A compression spring presses a motor's pinion into its rack, and an M5 screw in line with it loads the spring from the other end. The part wanted here sits between the two. Count from the ear of the motor plate on which the spring stands: the screw's tip ends 26.7 mm away when its head is run home, and the spring must then be 22.8 mm long to give its 120 N. The spring measures 9 mm outside and 5.8 mm inside. A peg from the ear already fills 9 mm of it. The chassis runs alongside, 4.5 mm from the common axis. The screw turns while it loads the spring. One per machine, so 150 a year.

If the screw pressed on the spring directly, its tip would slip into the 5.8 mm bore. This cup gives each of them a seat, turned in one piece from free-cutting round bar.

The floor is 26.7 - 22.8 = 3.9 mm thick. That makes the spring's load come out right when the screw is simply tightened home, with nothing to measure.

Towards the spring there is a 5.2 mm peg, 7 mm long, with a chamfered tip. It stops the spring from buckling sideways, and it ends well short of the opposite peg. Towards the screw, a socket 5.2 mm wide and 2.5 mm deep centres the tip and lets it turn.

The outside is 8.5 mm. That covers nearly all of the spring's wire, clears the chassis by 0.25 mm and leaves a 1.65 mm wall round the socket.

CAD program (OpenSCAD, mm):

```openscad
/*
Spring cup. The seat of the climb drive's spring, on the tip of its screw.

z = 0 is the face that the spring presses on, 22.8 mm from the motor plate's ear once the screw is home; z runs towards the screw.
*/

$fn = 96;
eps = 0.01;

INCH = 25.4;
PLATE_T = 9.53;
ROD_X = 56;
MODULE = 1;
TEETH = 24;
PINION_R = MODULE * TEETH / 2;
SHAFT_L = 35;
ROLLER_REACH = 14;
CHASSIS_H = 143;
DECK = CHASSIS_H + PLATE_T;
BAR_W = INCH;
BAR_X = ROD_X + ROLLER_REACH;
ARM_V = 200;
ARM_W = 40;
ARM_RACK_H = 196.3;  // the pitch line
EAR_W = 18;
CLIMB_AT = [PINION_R, 0, CHASSIS_H];
CROSS_AT = [-10, ARM_V - ARM_W / 2 - 1 - SHAFT_L, ARM_RACK_H - PINION_R];
PEG_L = 7;
CUP_RIM = 2.5;
CUP_BORE = 5.2;
SPRING_SCREW_L = 35;
SPRING_L = CROSS_AT[2] - EAR_W / 2 - DECK;
CUP_T = BAR_X + BAR_W / 2 - SPRING_SCREW_L - CLIMB_AT[0] - EAR_W / 2 - SPRING_L;

// [diameter, z]
CUP_OUTLINE = [[4.2, -PEG_L], [5.2, 0.5 - PEG_L], [5.2, 0], [8.5, 0], [8.5, CUP_T + CUP_RIM]];

// The sketch that is revolved into a turned outline.
module half_section(outline) {
    polygon(concat(
        [[0, outline[0][1]]],
        [for (p = outline) [p[0] / 2, p[1]]],
        [[0, outline[len(outline) - 1][1]]]
    ));
}

module cup() {
    difference() {
        rotate_extrude() half_section(CUP_OUTLINE);
        translate([0, 0, CUP_T]) cylinder(d = CUP_BORE, h = CUP_RIM + eps);
    }
}

cup();
```
